Design the floor of a hanging water tank, 2,000 a year, for 74 °C hard water up to 349 mm deep. Taking the middle of its upper face as zero, with y to the rear, it meets a wall 364 x 310 mm inside with 54 mm corners, whose lower edge is at z = 25; it takes M14 fittings with 30 mm collars at (±75, -70) and (0, 110), a drain stub with a 13 mm bore and 26 mm flange at (-105, 55), and under it two brackets, 30 x 70 mm, at (±152, 0). A rack that weighs 125 N with its packs stands on it on twelve 5 mm wire legs, at x = ±120 and every 43 mm from y = -110 to 105. An 8 mm heater sheath crosses at y = -70 with its centre at z = 17, and a cut-out below the floor, centred at (0, -54) with studs 20 mm to front and rear, must feel that sheath as soon as the water has fallen below it.

Two things shape this floor: it must drain, and it must bring the cut-out up to the sheath. I press it from 1.5 mm 304 stainless as a pan 25 mm deep with a 15 mm inside radius, so the weld to the wall lies on the straight part.

A boss rises 13 mm, exactly to the sheath's underside. It tapers from 100 to 56 mm, and after rounding leaves a flat 52 mm across, enough for both studs. A dish 60 mm wide and 4 mm deep leads to the drain, with a flat bottom for the stub's flange. The holes are pierced after pressing, so that they stay round and in place.

Full, the floor sees 3.4 kPa from the water, and the rack adds at most 125 N over 0.11 m², or 1.1 kPa, as the water bears part of its weight. As a plate held at its edges it reaches at most 0.35 x 0.0045 x (310 / 1.5)² = 67 MPa and sags about 1.2 mm; 1 mm sheet would sag about 4 mm. One leg of the rack hangs over the dish, and the other eleven carry it. The flat outside the dish keeps a film of water.

The part in OpenSCAD (millimetres):

```openscad
// Tank floor. Its upper face, the brief's zero, lies at z = 105 here.

$fn = 128;
eps = 0.01;

T = 1;
TANK_W = 364;
TANK_D = 310;
TANK_R = 54;
FLOOR = 105;
FLOOR_T = 1.5;
PAN_H = 25;
PAN_R = 15;
DRAIN_X = -105;
DRAIN_Y = 55;
DISH_D = 60;
DISH_FLAT = 34;
DISH = 4;
STUB_BORE = 13;
SHEATH = 8;
COIL_PITCH = 50;
COIL_Y = 70;
COIL_Z = FLOOR + 17;
BUSH_HOLE = 14.5;
GLAND_Y = 110;
BOSS_D = 100;
BOSS_FLAT = 56;
BOSS_BEND = 6;
BOSS_H = COIL_Z - SHEATH / 2 - FLOOR;
LIMIT_OFFSET = 16;
BOSS_Y = LIMIT_OFFSET - COIL_Y;
BUSHES = [[-1.5 * COIL_PITCH, -COIL_Y], [1.5 * COIL_PITCH, -COIL_Y], [0, GLAND_Y]];

// Points of an arc about c, from angle a to angle b
function arc(c, r, a, b) =
    let (n = ceil(abs(b - a) / 6))
    [for (i = [0 : n]) let (t = a + (b - a) * i / n) c + r * [cos(t), sin(t)]];

// Cone on z = 0 that flares into the plane at its foot and is rounded at its crown
module pressing(r1, r2, h, foot, crown) {
    slope = atan(h / (r1 - r2));
    foot_x = r1 + foot * tan(slope / 2);
    crown_x = r2 - crown * tan(slope / 2);
    rotate_extrude()
        polygon(concat(
            [[0, -eps], [foot_x, -eps]],
            arc([foot_x, foot], foot, -90, -90 - slope),
            arc([crown_x, h - crown], crown, 90 - slope, 90),
            [[0, h]]
        ));
}

// Rounded box with a filleted bottom edge
module pan(grow, over) {
    h = PAN_H + grow + over;
    r = PAN_R + grow;
    hull()
        for (x = [-1, 1], y = [-1, 1])
            translate([x * (TANK_W / 2 - TANK_R), y * (TANK_D / 2 - TANK_R), 0])
                rotate_extrude()
                    polygon(concat(
                        [[0, 0]],
                        arc([TANK_R - PAN_R, r], r, -90, 0),
                        [[TANK_R + grow, h], [0, h]]
                    ));
}

// The room over the tank floor's inner face (grow 0) or outer face (grow FLOOR_T),
// carried past the rim by over.
module pan_form(grow, over = 0) {
    inset = grow * tan(atan(2 * BOSS_H / (BOSS_D - BOSS_FLAT)) / 2);
    translate([0, 0, FLOOR - grow])
        difference() {
            union() {
                pan(grow, over);
                translate([DRAIN_X, DRAIN_Y, 0])
                    mirror([0, 0, 1])
                        pressing(DISH_D / 2, DISH_FLAT / 2, DISH, 4 * T, 4 * T);
            }
            translate([0, BOSS_Y, 0])
                pressing(BOSS_D / 2 - inset, BOSS_FLAT / 2 - inset, BOSS_H,
                         BOSS_BEND + grow, BOSS_BEND + FLOOR_T - grow);
        }
}

module holes() {
    for (p = BUSHES)
        translate(p)
            cylinder(d = BUSH_HOLE, h = FLOOR + eps);
    translate([DRAIN_X, DRAIN_Y, 0])
        cylinder(d = STUB_BORE, h = FLOOR + eps);
}

difference() {
    pan_form(FLOOR_T);
    pan_form(0, over = 1);
    holes();
}
```
